Some pilots add a satellite receiver, 20 x 20 mm and up to 3 mm thick, behind their quadcopter's tail. Give it a tray that tilts by hand, so it faces the sky in fast nose-down flight.

Datum: the tilt axis on the middle plane; y to the rear, mm. The tray hangs between two soft ears 28.8 apart. An M2 screw through each ear reaches 3.8 into your part and is tightened and slackened often; friction at the ears holds the angle. The tail's wall is 10 ahead of the axis. The tray folds up onto the tail and down under it. The receiver lies on 0.5 foam tape, must not fly off in a crash, and must come out again. Its thin wires run forward between the ears. Loads are only its own few grams, shaken. 10,000 a year go out, with or without the receiver.

The tray sticks out behind everything but the rear propellers, so it has to bend and recover. I mould it in polyurethane.

Soft plastic will not keep an M2 thread that is used often, so each 5 mm wide knuckle has a 2.9 mm hole for a brass insert, 4 mm long. The part is 28.6 mm wide, 0.2 mm less than the space between the ears, and the knuckles have a 4.4 mm radius, well clear of the tail's wall.

The pocket is 21 x 20.5 mm with its floor 3.8 mm below the rim. Less 0.5 mm of tape, that leaves 3.3 mm under a 1 mm thick tab, which hooks up to 1.5 mm over the receiver's edge and bends back to free it. Notches in both side walls let fingers in, or a cable tie round.

Between the knuckles the part is open, and two 2.6 mm holes lead the wires down and forward. The floor under the receiver is mostly 2 mm thick.

The model, in CadQuery:

```python
"""Holder."""

import math
import cadquery as cq

SIDES = (1, -1)
INSERT_D = 3
INSERT_HOLE = 2.9
LEAD_IN = 0.5
DRAFT = 0.6  # of the polyurethane mouldings
HOLDER_W, HOLDER_EDGE, KNUCKLE_R, KNUCKLE_W = 28.6, 0.4, 4.4, 5
HOLDER_OUTLINE = [(-3, -3.2, 0), (12.8, -3.2, 2), (24.8, 4.1, 0.5), (24.8, 7.2, 0.5), (-3, 7.2, 1.5)]
HOLDER_POCKET_W, HOLDER_POCKET, HOLDER_BELLY, HOLDER_FLOOR, HOLDER_TOP = 21, (1.5, 22), 1.4, 3.4, 7.2
HOLDER_GRIP, HOLDER_GRIP_Z = (5.5, 16), 4.6  # notches in the side walls, for fingers or a cable tie
HOLDER_TAB_W, HOLDER_TAB_H, HOLDER_LIP = 7, 1, 1.5  # the tab hooks over the receiver's rim
HOLDER_LEAD_D, HOLDER_LEAD_X, HOLDER_LEAD_Y = 2.6, 2.3, 2.6

(front, back), (near, far), gap, tray = HOLDER_POCKET, HOLDER_GRIP, HOLDER_W / 2 - KNUCKLE_W, HOLDER_POCKET_W / 2
flare = HOLDER_TOP * math.tan(math.radians(DRAFT))  # what the draft adds to each side over HOLDER_TOP


def channel(z, height, length):
    """A drafted channel between the knuckles, widening from z over the (signed) height."""
    return (
        cq.Workplane("XZ")
        .polyline([(-gap, z), (gap, z), (gap + flare, z + height), (-gap - flare, z + height)])
        .close()
        .extrude(length, both=True)
    )


def tray_outline(grow):
    """The outline of the tray, rounded at the rear and grown on every side."""
    return (
        cq.Sketch()
        .rect(2 * (tray + grow), back - front + 2 * grow)
        .vertices(">Y")
        .fillet(0.5 + grow)
    )


holder = (
    cq.Workplane("YZ")
    .polyline([(y, z) for y, z, _ in HOLDER_OUTLINE])
    .close()
    .extrude(HOLDER_W / 2, both=True)
)
for y, z, radius in HOLDER_OUTLINE:
    if radius:
        holder = holder.edges(cq.selectors.NearestToPointSelector((0, y, z))).fillet(radius)
holder = (
    holder.union(cq.Workplane("YZ").circle(KNUCKLE_R).extrude(HOLDER_W / 2, both=True))
    .faces("|X")
    .edges()
    .chamfer(HOLDER_EDGE)
)

# open between the knuckles
holder = holder.cut(
    cq.Workplane("XY", origin=(0, -KNUCKLE_R, 0)).box(2 * gap, 2 * KNUCKLE_R, 3 * HOLDER_TOP)
)
holder = holder.cut(channel(HOLDER_BELLY, -HOLDER_TOP, 2 * far))

pocket = (
    cq.Workplane("XY", origin=(0, (front + back) / 2, HOLDER_FLOOR))
    .placeSketch(tray_outline(0), tray_outline(flare).moved(cq.Location((0, 0, HOLDER_TOP))))
    .loft()
)
holder = holder.cut(pocket).cut(channel(HOLDER_FLOOR, HOLDER_TOP, 2 * KNUCKLE_R))

holder = holder.cut(
    cq.Workplane("YZ")
    .polyline([(near, HOLDER_GRIP_Z), (far, HOLDER_GRIP_Z), (far + 2, HOLDER_TOP), (near - 2, HOLDER_TOP)])
    .close()
    .extrude(HOLDER_W / 2, both=True)
)

holder = holder.union(
    cq.Workplane("XY", origin=(0, back - HOLDER_LIP, HOLDER_TOP))
    .box(HOLDER_TAB_W, HOLDER_LIP + 2, HOLDER_TAB_H, centered=(True, False, False))
)

holder = holder.cut(
    cq.Workplane("XY")
    .pushPoints([(s * HOLDER_LEAD_X, HOLDER_LEAD_Y) for s in SIDES])
    .circle(HOLDER_LEAD_D / 2)
    .extrude(HOLDER_TOP)
)

for side in (">X", "<X"):  # for the inserts
    holder = (
        holder.faces(side)
        .workplane(origin=(0, 0, 0))
        .cskHole(INSERT_HOLE, INSERT_D + LEAD_IN, 90, depth=KNUCKLE_W)
    )

result = holder
```
